- Sits across the foot of a clamp's 18 mm rod and holds the rod up while it swings 90°, then lets it drop straight down.
- Datum: rod axis and roller axis, which cross.
- Rod: a fork 10.05 mm wide with a round root, 4.9 mm above the roller axis. A 4 mm spring pin crosses both at the datum.
- Rollers: two bought cam followers, 10 mm diameter, with M5 studs 10 mm long, threaded over the last 5 mm only. Their shoulders bear 13.5 mm from the rod axis.
- Track: 10.2 mm wide. Its level hardened floor lies 5 mm below the roller axis while the rollers carry. In the last degrees they leave it, and this part must carry alone on the floor between 9 and 12.5 mm from the rod axis, then slip off an R0.5 corner.
- Thrust: up to 1,350 N in closing; 1,550 N the other way in opening, when the rollers press on the track's roof. Greased.
- Quantity: 1,500 a year.

A round pin would sink into the track's corner as early as a roller does. This one therefore has a flat sole 10 mm wide, which stays on the floor until the swing is nearly done.

The sole lies 4.9 mm below the roller axis: 0.1 mm clear while the rollers carry, and down on the floor as soon as they leave it. Its edges are R0.5, so it rolls off the corner instead of catching. The back is a half round of 5 mm radius that fills the fork's root and takes the closing thrust; the spring pin takes the opening pull.

At 27 mm long, the end faces are the followers' shoulders. Each end is bored 5 mm for the plain half of the stud and tapped M5 beyond it, 11.2 mm deep in all, and the 4 mm cross hole passes between the two threads.

The section is prismatic, so it is milled from 16MnCr5. Only the sole is case-hardened and ground; the threads stay tough.

The part in CadQuery (millimetres):

```python
"""Guide pin."""

import cadquery as cq

EDGE_R = 0.5  # on the guide pin's sole and on the corner that it leaves
SOLE_CLEAR = 0.1
BREAK = 0.3
M5 = 5
M5_PITCH = 0.8
M5_DRILL = 4.2
ROLLER_D = 10
ROLLER_STUD_L = 10
GUIDE_PIN_L = 27
GUIDE_PIN_W = ROLLER_D
SOLE_AT = ROLLER_D / 2 - SOLE_CLEAR  # sole and back lie this far from the rollers' axis
STUD_HOLE_DEPTH = ROLLER_STUD_L + 1.5 * M5_PITCH
SPRING_PIN_D = 4

# Lies in the rod's fork, round back up and flat sole down, with a roller screwed into each end
half = GUIDE_PIN_W / 2
pin = (
    cq.Workplane("YZ")
    .moveTo(-half, SOLE_AT - half)
    .lineTo(-half, -SOLE_AT)
    .lineTo(half, -SOLE_AT)
    .lineTo(half, SOLE_AT - half)
    .threePointArc((0, SOLE_AT), (-half, SOLE_AT - half))
    .close()
    .extrude(GUIDE_PIN_L / 2, both=True)
    .faces("<Z")
    .edges("|X")
    .fillet(EDGE_R)
)
for end in (">X", "<X"):
    pin = (
        pin.faces(end)
        .workplane(origin=(0, 0, 0))
        .cskHole(M5, M5 + 2 * BREAK, 90, depth=STUD_HOLE_DEPTH)
    )
pin = pin.cut(cq.Workplane("YZ").circle(M5_DRILL / 2).extrude(GUIDE_PIN_L / 2, both=True))
pin = pin.cut(cq.Workplane("XZ").circle(SPRING_PIN_D / 2).extrude(GUIDE_PIN_W, both=True))

result = pin
```
